Design the plate that closes the underside of a robot pedestal's overhanging arm. Two side plates stand with their inner faces 90 mm apart. Taking the foot's centre and the base plate's top as datum, their lower edges rise from 178 mm out at height 0 to 767 mm out at height 198, then run level. A cross wall in the column ends at 114 mm, and a rib across the nose starts at 1,010 mm; the plate has to join the base plate at one end and that rib at the other. The flange that closes the top has its underside at height 309 and is 12 mm thick. In the worst stop the arm is twisted by 3 kN m. Yearly need: 200.

One plate can follow the whole underside, which saves a welded joint at the knee. I laser-cut it from 8 mm S235, 90 mm wide, and bend it twice by about 18.6° on a 12 mm inside radius.

It starts flat on the base plate from 122 to 160 mm, which leaves 8 mm beside the cross wall for welding. It then climbs to 767 mm and runs level to the rib. Its underside lies about 6 mm above the side plates' lower edges, so that there is a corner for the weld.

With the underside closed, the arm is a box. At its shallowest the plates' middles enclose 100 × 107 mm, and the twist makes 3 × 10⁶ / (2 × 100 × 107 × 8) = 18 MPa of shear here.

CAD program (build123d, mm):

```python
"""Belly plate."""

import math
from build123d import *

BASE_T = 22
PEDESTAL_W = 110
PEDESTAL_T = 10
KNEE_X = 767
NOSE_X = 1020
NOSE_Z = 220
BELLY_T, BELLY_R, BELLY_X, BELLY_INSET = 8, 12, (122, 160), 6
Z = Vector(0, 0, 1)


def outline(points):
    """A face inside (x, y) or (x, y, corner radius) points."""
    rim = []
    for before, (x, y, *radius), after in zip([points[-1], *points], points, [*points[1:], points[0]]):
        here = Vector(x, y)
        back, on = (Vector(*before[:2]) - here).normalized(), (Vector(*after[:2]) - here).normalized()
        if radius and radius[0]:
            half = math.radians(back.get_angle(on)) / 2
            leg, rise = radius[0] / math.tan(half), radius[0] / math.sin(half) - radius[0]
            rim.append((here + back * leg, here + (back + on).normalized() * rise, here + on * leg))
        else:
            rim.append((here,))
    edges = []
    for corner, following in zip(rim, [*rim[1:], rim[0]]):
        if len(corner) == 3:
            edges.append(Edge.make_three_point_arc(*corner))
        if (following[0] - corner[-1]).length > 1e-6:
            edges.append(Edge.make_line(corner[-1], following[0]))
    face = Face(Wire(edges))
    return face if face.normal_at().Z > 0 else -face


def folded(points, thickness, radius):
    """The section of bent sheet: the metal lies left of the line through the points."""
    line = [Vector(*p) for p in points]
    left = [Z.cross((b - a).normalized()) for a, b in zip(line, line[1:])]
    near, far = [], []
    for k, p in enumerate(line):
        a, b = left[max(k - 1, 0)], left[min(k, len(left) - 1)]
        q, turn = p + (a + b) * (thickness / (1 + a.dot(b))), a.cross(b).Z
        radii = (0, 0) if abs(turn) < 1e-9 else (radius + thickness, radius) if turn > 0 else (radius, radius + thickness)
        near.append((p.X, p.Y, radii[0]))
        far.append((q.X, q.Y, radii[1]))
    return outline(near + far[::-1])


rise = NOSE_Z + BELLY_INSET - BASE_T
line = [(BELLY_X[0], 0), (BELLY_X[1], 0), (KNEE_X, rise), (NOSE_X - PEDESTAL_T, rise)]
with BuildPart() as belly:
    with BuildSketch(Plane.XZ):
        add(folded(line, BELLY_T, BELLY_R))
    extrude(amount=PEDESTAL_W / 2 - PEDESTAL_T, both=True)

result = belly.part
```
